Where a search drone's hood meets its lift-off cover, a plastic lip arches across the hull. The lip gets hot in 100 °C air, and this part insulates the electronics bay from it.

Datum: hull rim for heights, centre line for widths, rear face of the front bulkhead for y.

- Half width under the lip: 44.8 mm at height 12.8, 43.5 at 16.9, 42.2 at 20.1, 40.2 at 22.6, 37.9 at 24.4, and 33 at 25.7, where it is level.
- The part fills the length from the bulkhead to the cover's own lining, which begins at y = 16.8 and lifts away with the cover.
- Its feet stand on a lining 2.2 mm below the rim, which reaches in to 38 mm from the centre line and begins at y = 2.5.
- A radar board rises to height 18.8, within 9 mm of the centre line.
- It must go in through the open hatch.
- Needed: 50 a year.

This is an arch, but it needn't be formed: a flat strip of felt, rolled down at two shoulders, makes it. Felt also folds, so the strip can be pushed in through the hatch and spread out under the lip.

At 5 mm thick, its inner roof stands at height 20.7 and clears the radar board by 1.9 mm.

The arch is 86 mm wide outside, and its top lies against the level part of the lip. Adhesive tape holds it there, since loose felt would sag onto the radar board, and peels off for service. The shoulders are rolled to 12 mm outside, 7 mm inside. Square shoulders would reach 43 mm from the centre line at the top, where the lip leaves only 33 mm.

The legs go down to 2.2 mm below the rim. They cover 38 to 43 mm from the centre line, so they stand on the lining below, except for their front 2.5 mm, and close that joint.

The strip is 16.6 mm wide, which leaves 0.2 mm to the cover's lining, so the cover lifts without dragging it.

The model, in FreeCAD:

```python
"""Seam shield. An arch of blanket under the hood's lip, from the bulkhead to the cover's blanket. The hull's rim is at z = 52, and the bulkhead's rear face at y = -73."""

import math

import FreeCAD as App
import Part
from FreeCAD import Vector

TUB_H = 52
WALL = 2.2
CROWN = [(51, 52.2, 61.3, 76), (56, 51.4, 61.2, 75.6), (61, 50.5, 60.5, 74.6), (66, 49.4, 59.3, 73), (70.5, 48, 57.7, 71),
         (74.5, 46.3, 56, 68.5), (78, 43.6, 54, 65), (80.6, 40.3, 51.5, 61), (82, 36.7, 48.6, 57), (82.5, 33, 45.5, 53)]
LIP_T = 1.6
COVER_WALL = 1.8
TAPE_GAP = 1.4
PANEL_BOX_Y = -78
BLANKET = 5
ARCH_X, ARCH_R, ARCH_REAR = 43, 12, -56.4  # the blanket under the seam
ROOF_Z = CROWN[-1][0]
LIP_INSET = COVER_WALL + TAPE_GAP
LEDGE_Z = TUB_H - WALL

ARCH_TOP = ROOF_Z - LIP_INSET - LIP_T


def arch(inset):
    """Solid block under the arch, from the ledge up, with its sides and top moved in by inset."""
    x, top, r = ARCH_X - inset, ARCH_TOP - inset, ARCH_R - inset
    k = r * (1 - math.sqrt(0.5))

    def point(px, pz):
        return Vector(px, ARCH_REAR, pz)

    edges = [
        Part.LineSegment(point(-x, LEDGE_Z), point(x, LEDGE_Z)),
        Part.LineSegment(point(x, LEDGE_Z), point(x, top - r)),
        Part.Arc(point(x, top - r), point(x - k, top - k), point(x - r, top)),
        Part.LineSegment(point(x - r, top), point(-x + r, top)),
        Part.Arc(point(-x + r, top), point(-x + k, top - k), point(-x, top - r)),
        Part.LineSegment(point(-x, top - r), point(-x, LEDGE_Z)),
    ]
    face = Part.Face(Part.Wire([e.toShape() for e in edges]))
    return face.extrude(Vector(0, -(ARCH_REAR - PANEL_BOX_Y - BLANKET), 0))


shield = arch(0).cut(arch(BLANKET))

result = shield
Part.show(result)
```
